Under each tank lie two of these feet, which carry it on two cross ties of the frame. The ties' bolt centres are 655 mm apart, and M8 bolts go down into them there. The tank is 590 mm long; it starts 35 mm behind the front bolt and ends 30 mm ahead of the rear one. Its bottom is flat but for the bend at each end, of 8 mm outside radius. A full tank weighs 120 kg, shared by two feet; allow three times that for bumps. A hose connection in the tank's bottom comes within 22 mm of the foot's centre line. The bolts must be reached from above with the tank in place. It gets wet and dusty. The yearly number is 120.

The bolts lie outside the tank's length, so the foot is a flat strip that runs under the tank and sticks out at both ends. It is 695 mm long, with a 9 mm hole 20 mm from each end.

Each end carries 30 kg, or 0.9 kN with bumps. Over the 43 mm from the front bolt to the flat of the tank's bottom that makes 38 Nm. A 40 x 8 mm section then sees 89 MPa, well within S235. The 40 mm width stays 2 mm clear of the hose connection.

It is laser cut with its holes in one pass, welded under the tank and coated with it. The tank itself ends short of both ties, so the bolts clamp 8 mm of steel and not its thin sheet.

The part in CadQuery (millimetres):

```python
"""Tank runner."""

import cadquery as cq

SIDES = (-1, 1)  # front, rear
CLEAR = {3: 3.4, 4: 4.5, 5: 5.5, 6: 6.6, 8: 9, 10: 11, 12: 13.5, 14: 15.5, 16: 17.5, 20: 22}
BEARER_Y = (1590, 2245)
RUNNER = (40, BEARER_Y[1] - BEARER_Y[0] + 40, 8)

runner = (
    cq.Workplane("XY")
    .rect(*RUNNER[:2])
    .pushPoints([(0, s * (BEARER_Y[1] - BEARER_Y[0]) / 2) for s in SIDES])
    .circle(CLEAR[8] / 2)
    .extrude(RUNNER[2])
    .edges("|Z and (<X or >X)")
    .fillet(6)
)

result = runner
```
